- Pivot for one end of a small link that ties two swinging arms together.
- The link is plastic, 7 thick, with a 5.3 bore, and swings through 66 degrees.
- An M3 pan-head screw (head 5.6 across) passes through the pivot and is tightened against a washer 7 across on the link's far side.
- The link must stay free with the screw tight, and must not work off over the head.
- Load: up to 25 N across the axis, in short pushes.
- Outdoors in dry weather, without regular oiling.
- Two in each machine, 20 a year.

A link clamped straight under a screw would bind, and a thread would chew its plastic bore. A sleeve takes the clamping force instead and gives the link a smooth journal.

I turn it from C360 brass, which cuts cleanly, doesn't rust and runs dry against plastic. The journal is 5 mm across and 7.4 mm long, so the 7 mm link keeps 0.4 mm of end play however tight the screw is. With a 3.2 mm bore for the screw the wall is 0.9 mm. At 25 N the pressure is 25 / (5 × 7) = 0.7 MPa.

The screw's head is only 0.3 mm wider than the link's bore, too little to hold the link on. A flange 7 mm across and 1 mm thick does that.

CAD program (build123d, mm):

```python
"""Short sleeve."""

from build123d import *

SHORT_T = 7
END_PLAY = 0.4  # a sleeve is so much longer than what turns on it
SHORT_SLEEVE = 3.2, [(7, 1), (5, SHORT_T + END_PLAY)]
BREAK = 0.3  # chamfer on turned edges


def outline(*corners):
    """A closed outline through corners (u, v) or (u, v, radius)."""
    with BuildSketch() as shape:
        Polygon(*[corner[:2] for corner in corners], align=None)
        for u, v, *radius in corners:
            if radius:
                fillet(shape.vertices().sort_by_distance((u, v, 0))[0], *radius)
    return shape.sketch


def section(*corners):
    """Half a section (radius, z), to be revolved about z."""
    return Plane.XZ * outline(*corners)


def bush(bore, steps):
    corners, z = [(bore / 2, 0)], 0
    for d, length in steps:
        corners += [(d / 2, z), (d / 2, z + length - BREAK), (d / 2 - BREAK, z + length)]
        z += length
    with BuildPart() as piece:
        revolve(section(*corners, (bore / 2, z)), Axis.Z)
    return piece.part


result = bush(*SHORT_SLEEVE)
```
